On top of a robot's turning turret, ten leads come up out of a fixed tube and must be gripped so that they turn with the turret, by a rubber grommet made for an 80 mm hole, with an 8 mm deep plug and a 92 mm rim. The part that carries the grommet sits on a machined face in a shallow 150 mm recess with four M5 threads, evenly spaced on a 137 mm circle; flush in that face lies a lip seal of 120 mm outside diameter, which must not creep out. The tube's rubber edging, 102 mm across, stands 11 mm above the face and must touch nothing, the leads twist the part with some 3 N m, the hall is dusty, and 300 are wanted a year.

This is a small cap with hardly any load, so I turn it from 6061 bar. It is light, needs no tooling, and all its surfaces are round.

Height comes from the fixed edging. With the top at 24 mm, the grommet's plug ends at 16, which leaves 5 mm over the edging. The room inside is 112 mm wide, 5 mm clear of it all round. That width also does a second job: the seal is 120 mm across, so 4 mm of the hood's face lies over its rim and keeps it in.

The wall is 6 mm thick, 124 mm outside, and its flat top is wide enough for the 92 mm rim. The top itself is 4 mm thick round the 80 mm hole. A flange of 149.8 x 6 mm drops into the recess, which centres the hood, and four M5 screws carry the twist. Their heads clear the wall by 2 mm.

The model, in CadQuery:

```python
"""Cable hood."""

import math
import cadquery as cq


def polar(r, degrees, centre=(0, 0)):
    return centre[0] + r * math.cos(math.radians(degrees)), centre[1] + r * math.sin(math.radians(degrees))


def circle_of(d, count, start=0.0, centre=(0, 0)):
    return [polar(d / 2, start + 360 * k / count, centre) for k in range(count)]


WIDE_FIT = 0.2  # taken off the diameter of a cover's pilot, here the flange
CLEAR = {3: 3.4, 4: 4.5, 5: 5.5, 6: 6.6, 8: 9, 10: 11, 12: 13.5, 16: 17.5, 20: 22}
CABLE_TUBE_D = 100
HOOD_D = 150
HOOD_H = 24
HOOD_HOLE = 80
HOOD_SCREWS = circle_of(137, 4, 45)
TUBE_SEAL = (100, 120, 12)
CAP_FLANGE_T = 6

INNERMOST = cq.selectors.RadiusNthSelector(0)
OUTERMOST = cq.selectors.RadiusNthSelector(-1)

flange, wall, room = (HOOD_D - WIDE_FIT) / 2, TUBE_SEAL[1] / 2 + 2, CABLE_TUBE_D / 2 + 6
corners = [
    (HOOD_HOLE / 2, HOOD_H - 4),
    (room, HOOD_H - 4),
    (room, 0),
    (flange, 0),
    (flange, CAP_FLANGE_T),
    (wall, CAP_FLANGE_T),
    (wall, HOOD_H),
    (HOOD_HOLE / 2, HOOD_H),
]

result = (
    cq.Workplane("XZ")
    .polyline(corners)
    .close()
    .revolve(360, (0, 0, 0), (0, 1, 0))
    # outside corners
    .faces(">Z").edges(OUTERMOST).chamfer(2)
    .faces("<Z").edges(INNERMOST).chamfer(0.5)
    .edges(INNERMOST).chamfer(0.5)
    .edges(OUTERMOST).chamfer(0.5)
    # flange screws
    .copyWorkplane(cq.Workplane("XY", origin=(0, 0, CAP_FLANGE_T)))
    .pushPoints(HOOD_SCREWS)
    .hole(CLEAR[5], CAP_FLANGE_T)
)
```
